Outer joint of a prosthetic thumb, 1,000 a year. Datum: its pivot axis, x along it; y to the gripping side, z to the fingertip.

- Thumb barrel: two ears 8.6 mm apart. A bronze bush, 3.52 mm outside and 8.3 long, is pressed into your part and turns on their pin.
- Push link: 3 mm thick, eye radius 2.1, on a 2 mm pin at (y, z) = (−12.2, 1.5). That pin stays fast in your part.
- Two tie links: each 1.5 mm thick with inner faces at x = ±5.6, on a 2 mm pin at (−5.7, −0.5) that turns in your part.
- Soft pad: silicone, moulded onto the gripping side. It must not peel off.

The tip swings through about 60° against the barrel. A 49 N push on the pad at (3, 21) puts up to 380 N on the push link. The barrel is 20 mm wide; stay within that, and within 30 mm beyond the pivot.

One side must look like a thumb and the other must take three pivots within 13 mm. That mix of free curves and slots suits an investment casting in A356, with only the pin holes drilled and reamed.

The root is a lug 8.3 mm wide that fits between the barrel's ears. A 3.3 mm slot splits it for the push link. The 380 N then bears on two walls of 2.5 mm around a 2 mm pin, or 38 MPa. At the tie pin the lug widens to 10.9 mm, which keeps the tie links in place, and side slots give them room to swing. Thin cheeks outside them reach down and cover the gap.

The metal forms the back of the thumb. On the gripping side it is cut away, leaving a blade 5 mm thick with three holes. Silicone flows through these and locks the pad on. The whole is 17.4 mm wide and ends 27 mm beyond the pivot.

The part in CadQuery (millimetres):

```python
"""Thumb tip. Origin on its pivot."""

import math
import cadquery as cq

CHANNEL = 4.3
PLAY = 0.15
PIN_D = 2
RUN = 0.05
PIN_GRIP = 0.02
BUSH_D = 3.5
PIN_SEAT = PIN_D - PIN_GRIP
LINK_T = 3
PUSH_PIN = (-12.2, 1.5)
TIE_PIN = (-5.7, -0.5)
TIE_X = 5.6
TIE_SLOT = (-10, -2.3)
THUMB_ROWS = ((-3, 8.7, -14.6, 4), (2, 8.7, -13.8, 5), (6, 8.7, -12.6, 5.4), (11, 8.6, -10.4, 5.3), (17, 7.9, -8.3, 4.4), (21, 6.8, -7.5, 3.1), (25, 4.6, -6.4, 0.9), (27, 1, -3.9, -1.9))
THUMB_HEEL, THUMB_CHEEK, CHEEK_X = 3.4, (-8.4, -3.2, -2.4), 7.35  # the cheeks that reach down between the tip's pivots: back, front, foot
THUMB_PAD = ((9, 4.4), (1, 4.4), (-5, 7.3, 2), (-4.9, 14, 20), (-4.2, 30), (9, 30))
THUMB_PAD_KEYS = ((-1.6, 9.6, 3), (-1.8, 15, 3), (-2.7, 20.3, 2.2))


def outline(*corners):
    """A closed wire in (y, z) through corners (u, v) or (u, v, radius), the first of them sharp."""
    points = [cq.Vector(c[0], c[1]) for c in corners]
    wire = cq.Workplane("YZ").moveTo(points[0].x, points[0].y)
    for k in range(1, len(corners)):
        p = points[k]
        if len(corners[k]) < 3:
            wire = wire.lineTo(p.x, p.y)
            continue
        radius = corners[k][2]
        a, b = (points[k - 1] - p).normalized(), (points[(k + 1) % len(points)] - p).normalized()
        half = math.acos(a.dot(b)) / 2
        start, end = p + a * (radius / math.tan(half)), p + b * (radius / math.tan(half))
        middle = p + (a + b).normalized() * (radius / math.sin(half) - radius)
        wire = wire.lineTo(start.x, start.y).threePointArc((middle.x, middle.y), (end.x, end.y))
    return wire.close()


def belt(*wheels):
    """The closed wire in (y, z) of a belt laid anticlockwise round wheels (u, v, radius)."""

    def point(k, angle):
        u, v, r = wheels[k]
        return u + r * math.cos(angle), v + r * math.sin(angle)

    leave = []
    for k, (u, v, r) in enumerate(wheels):
        u0, v0, r0 = wheels[k - 1]
        leave.append(math.atan2(v - v0, u - u0) - math.acos((r0 - r) / math.hypot(u - u0, v - v0)))
    wire = cq.Workplane("YZ").moveTo(*point(-1, leave[0]))
    for k, on in enumerate(leave):
        wrap = (leave[(k + 1) % len(leave)] - on) % math.tau
        wire = wire.lineTo(*point(k, on)).threePointArc(point(k, on + wrap / 2), point(k, on + wrap))
    return wire.close()


def cross_bore(pin, d, half, lead_in=0.3):
    """A reamed hole along x through a limb, countersunk on the side from which its pin comes."""
    r, lip = d / 2, (round(d + 2 * lead_in, 1) - d) / 2
    end = -half - 0.4
    return (
        cq.Workplane("XY", origin=(0, *pin))
        .polyline([(half, 0), (half, r + lip), (half - lip, r), (end, r), (end, 0)])
        .close()
        .revolve(360, (0, 0), (1, 0))
    )


def eased(rows, steps, s):
    """The row at s along curves that pass through the given rows, so many steps apart, and never overshoot them."""
    rates = [[(v - u) / h for u, v in zip(a, b)] for a, b, h in zip(rows, rows[1:], steps)]
    slopes, k = [rates[0], *([2 * p * q / (p + q) if p * q > 0 else 0 for p, q in zip(a, b)] for a, b in zip(rates, rates[1:])), rates[-1]], 0
    while k < len(steps) - 1 and s > steps[k]:
        s, k = s - steps[k], k + 1
    t, h = s / steps[k], steps[k]
    return [(1 + 2 * t) * (1 - t) ** 2 * a + t * (1 - t) ** 2 * h * p + t * t * (3 - 2 * t) * b + t * t * (t - 1) * h * q for a, b, p, q in zip(rows[k], rows[k + 1], slopes[k], slopes[k + 1])]


def limb(rows, fullness=2.5, widest=0.5, count=22):
    """A smooth solid along z through rows (z, half width, back, front). fullness 2 is an ellipse; widest counts from the back."""
    steps = [math.hypot(b[0] - a[0], max(abs(v - u) for u, v in zip(a[1:], b[1:]))) for a, b in zip(rows, rows[1:])]
    unit = [(math.sin(t), math.cos(t)) for t in (math.tau * (k + 0.5) / 20 for k in range(20))]
    unit = [(u / (r := (abs(u) ** fullness + abs(v) ** fullness) ** (1 / fullness)), v / r) for u, v in unit]
    sections = []
    for z, half, back, front in (eased(rows, steps, k * sum(steps) / (count - 1)) for k in range(count)):
        mid = back + widest * (front - back)
        points = [cq.Vector(half * u, mid + v * (front - mid if v > 0 else mid - back), z) for u, v in unit]
        sections.append(cq.Wire.assembleEdges([cq.Edge.makeSpline(points, periodic=True, parameters=list(range(21)))]))
    return cq.Workplane(obj=cq.Solid.makeLoft(sections))


def link_slot():
    """Room in the thumb's tip for the push link"""
    return outline((-30, -5), (-8.6, -5), (-8.6, 4), (-30, 4)).extrude(LINK_T / 2 + PLAY, both=True)


def thumb_bone():
    """The blade inside the pad, which is keyed through its holes"""
    bone = outline((-6, 4), (1.5, 4), (1.5, 15, 6), (-0.6, 23, 1), (-6, 23)).extrude(2.5, both=True)
    for y, z, d in THUMB_PAD_KEYS:
        bone = bone.cut(cq.Workplane("YZ").center(y, z).circle(d / 2).extrude(CHANNEL, both=True))
    return bone


def thumb_lugs():
    lug = belt((*PUSH_PIN, 2.4), (*TIE_PIN, 2.4), (0, 0, 3), (1, 3, 1), (-10, 4.5, 1)).extrude(CHANNEL - PLAY, both=True)
    return lug.union(belt((*TIE_PIN, 2.1), (TIE_PIN[0], 3.6, 2.1)).extrude(TIE_X - PLAY, both=True))


back, front, foot = THUMB_CHEEK
scallops = outline((-20, -9), (20, -9), (20, THUMB_HEEL), (front, THUMB_HEEL, 3.3), (front, foot, 1), (back, foot, 1), (back, THUMB_HEEL, 1.5), (-20, THUMB_HEEL))
between_cheeks = outline((-20, -9), (TIE_SLOT[1], -9), (TIE_SLOT[1], THUMB_HEEL), (-20, THUMB_HEEL))

tip = (
    limb(THUMB_ROWS, 2.4)
    .cut(outline(*THUMB_PAD).extrude(12, both=True))
    .cut(scallops.extrude(12, both=True))
    .cut(between_cheeks.extrude(CHEEK_X, both=True))
    .union(thumb_bone())
    .union(thumb_lugs())
    .cut(link_slot())
)

result = (
    tip.cut(cross_bore((0, 0), BUSH_D, CHANNEL - PLAY))
    .cut(cq.Workplane("YZ", origin=(9, *TIE_PIN)).circle(2.5 / 2).extrude(-2.2))
    .cut(cross_bore(TIE_PIN, PIN_D + RUN, TIE_X - PLAY, 0.15))
    .cut(cross_bore(PUSH_PIN, PIN_SEAT, CHANNEL - PLAY).mirror("YZ"))
)
```
